- Job: joins a robot's claw to the wrist servo, which rolls it 90° each way.
- Datum: the roll axis.
- Servo horn, on the back face: one arm, 17.5 mm long, pointing sideways. M2 screw at the centre, and a 2.2 mm thread-forming screw in the arm at 14.5 mm.
- Claw cheeks: 3 mm thick, held apart by 40 mm spacers. Each has a slot 9.1 x 3.1 mm, centred 2.9 mm below the axis. The acrylic is measured for each batch, and the slots are cut 0.1 mm wider than its true thickness.
- Palm: a 3 mm plate that butts against the front face, its underside 8.2 mm below the axis.
- One spacer crosses 0.8 mm ahead of the back face, its top 9 mm below the axis.
- Torque: 0.18 N m at stall.
- 3,000 a year, for classrooms.

Stall torque puts 0.18 / 0.0145 = 12 N on the screw in the horn's arm, and 4.5 N on each cheek. A 3 mm acrylic plate, cut by laser, carries that and fits the cheeks' slots.

The plate is 40.2 mm wide, 0.2 mm more than the spacers, so the cheeks clamp it without play. One 9 mm tab on each side takes the torque.

Its height is 13.9 mm. The lower edge lies 8.4 mm below the axis: low enough to back the palm's full thickness, and still 0.6 mm above the spacer. The upper edge, 5.5 mm above the axis, leaves acrylic beyond the horn.

A 2.2 mm hole takes the centre screw. For the arm's screw there is a 2.3 mm slot instead of a hole, so its distance from the axis need not be exact. The slot runs along the arm, and its sides still take the torque.

The part in CadQuery (millimetres):

```python
"""Hand plate."""

import cadquery as cq

THIN = 3  # the sheet, measured for each batch
LEAD_IN = 0.8  # at the tip of each tab
NIP = 0.2  # cross plates are so much wider than the standoffs beside them, so that the screws clamp them
M2_HOLE = 2.2
HORN_SCREW_R = 14.5
HORN_SLOT_FROM = 5.5
HORN_SLOT_W = 2.3
HAND_POST_L, HAND_PLATE_Z, HAND_TAB = 40, (-8.4, 5.5), (-2.9, 9)
HAND_IN = (HAND_POST_L + NIP) / 2


def side_tabs(half_width, y, width, length):
    """Of a cross plate, into the cheeks at both sides."""
    return (
        cq.Workplane("XY", origin=(0, y, 0))
        .box(2 * (half_width + length), width, THIN, centered=(True, True, False))
        .edges("|Z")
        .chamfer(LEAD_IN)
    )


def horn_seat(plate):
    """Hole for the horn's centre screw, and slot for the screw in its arm."""
    return (
        plate.faces(">Z")
        .workplane(origin=(0, 0, 0))
        .hole(M2_HOLE)
        .faces(">Z")
        .workplane(origin=((HORN_SLOT_FROM + HORN_SCREW_R) / 2, 0, 0))
        .slot2D(HORN_SCREW_R - HORN_SLOT_FROM + HORN_SLOT_W, HORN_SLOT_W)
        .cutThruAll()
    )


plate = (
    cq.Workplane("XY", origin=(0, HAND_PLATE_Z[0], 0))
    .box(2 * HAND_IN, HAND_PLATE_Z[1] - HAND_PLATE_Z[0], THIN, centered=(True, False, False))
    .union(side_tabs(HAND_IN, *HAND_TAB, THIN))
)

result = horn_seat(plate)
```
